Operators press and wipe this skin on an instrument's 250 x 88 mm front plate, whose screw slots leave z 7.5 to 80.5 free (mm from the centre of the lower edge); 2,000 a year. Under it, 1 N switch stems stand 0.2 above the plate and travel 0.25, at x 5, 22.7, 40.4 and 58.1, z 30.8, and at (-2.7, 62.9), (-2.7, 53.7) and (6.5, 53.7), each in a well 22 across and 0.5 deep; a press should take 1.5 to 3.5 N. It must show digits through 53 x 14 apertures at x -54.6 and 39.2, z 57.3, hide the edges of the 56 x 20 panes over them, whose faces lie 0.5 below the plate's, and let through 3 mm lamps at x -77.2, -66.8, -46, -35.6, -25.2 and -14.8, z 29 and 39.4, and a 15.5 x 21.5 rocker bezel at (89, 32).

One film can be both the face and the keys, which leaves no gaps round them and needs no moulded caps. I choose hard-coated polyester, 0.254 mm thick, embossed warm and then routed to outline.

The keys rise 0.3 mm with walls sloping 60° from upright, a shallow form that the film takes without thinning much. That leaves 0.1 mm over each stem, so a key moves 0.35 mm in all and stays clear of the well's floor. Four keys are 13 mm square. The three close together are 7.8 mm, which leaves 1.4 mm between them. The adhesive is left off over the wells so the film can flex; I estimate 2.4 to 2.9 N, to be tested.

At 69 mm high the film stays 2 mm clear of the slots. Round its 54 x 16 mm windows it covers the panes' edges, but lies 0.5 mm above them, unglued, so dirt can creep in there. The right-hand window also cuts into the well at (6.5, 53.7), which runs into the wells of the other two small keys, so dirt can reach all three switches, and a cloth could catch the loose edge 1.8 mm from the nearest key. The windows must therefore not be cut out as drawn: the film should be clear, printed on its back, and left whole and unprinted there. Lamp holes are 3.6 mm, so a small ring round each lamp stays open to dirt.

The model, in CadQuery:

```python
"""Overlay, lying face up: x and origin as in the brief, y is the brief's z, and z rises from the plate's face."""

import cadquery as cq

PLATE_W = 250
PLATE_H = 88
MID = PLATE_H / 2
OVERLAY_H, KEY_R = 69, 1.2
OVERLAY_T = 0.254
EMBOSS = 0.3
KEY_DRAFT = 60
CUT_R = 0.6  # corners of the overlay's openings
WINDOW, WINDOWS = (54, 16), [(x, 57.3) for x in (-54.6, 39.2)]
LAMP_PITCH = 10.4
LAMP_X = -77.2
LAMP_Z = 29
LAMP_EYE = 3.6
BIG_KEY, BIG_PITCH, BIG_X, BIG_Z = 13, 17.7, 5, 30.8
SMALL_KEY, SMALL_PITCH, SMALL_X, SMALL_Z = 7.8, 9.2, -2.7, 53.7
ROCKER_AT = (89, 32)
BEZEL = (15.5, 21.5, 2)
LAMPS = [(LAMP_X + i * LAMP_PITCH, LAMP_Z + j * LAMP_PITCH) for j in (1, 0) for i in (0, 1, 3, 4, 5, 6)]
KEYS = {name: (BIG_X + i * BIG_PITCH, BIG_Z, BIG_KEY) for i, name in enumerate(("choice", "up", "down", "escape"))}
KEYS |= {name: (SMALL_X + i * SMALL_PITCH, SMALL_Z + j * SMALL_PITCH, SMALL_KEY)
         for name, i, j in (("full", 0, 1), ("zero plus", 0, 0), ("zero minus", 1, 0))}


def overlay_blank():
    openings = (
        cq.Sketch()
        .push(WINDOWS).rect(*WINDOW).reset()
        .push([ROCKER_AT]).rect(BEZEL[0] + 0.4, BEZEL[1] + 0.4).reset()
        .vertices().fillet(CUT_R).reset()
    )
    return (
        cq.Workplane("XY")
        .moveTo(0, MID).rect(PLATE_W, OVERLAY_H).extrude(OVERLAY_T)
        .cut(cq.Workplane("XY").placeSketch(openings).extrude(OVERLAY_T))
        .cut(cq.Workplane("XY").pushPoints(LAMPS).circle(LAMP_EYE / 2).extrude(OVERLAY_T))
    )


def pillows():
    """The embossed keys as solids."""
    keys = cq.Sketch()
    for x, z, width in KEYS.values():
        keys = keys.push([(x, z)]).rect(width, width).reset()
    keys = keys.vertices().fillet(KEY_R).reset()
    return cq.Workplane("XY").placeSketch(keys).extrude(EMBOSS, taper=KEY_DRAFT)


result = (
    overlay_blank()
    .union(pillows().translate((0, 0, OVERLAY_T)))
    .cut(pillows())
)
```
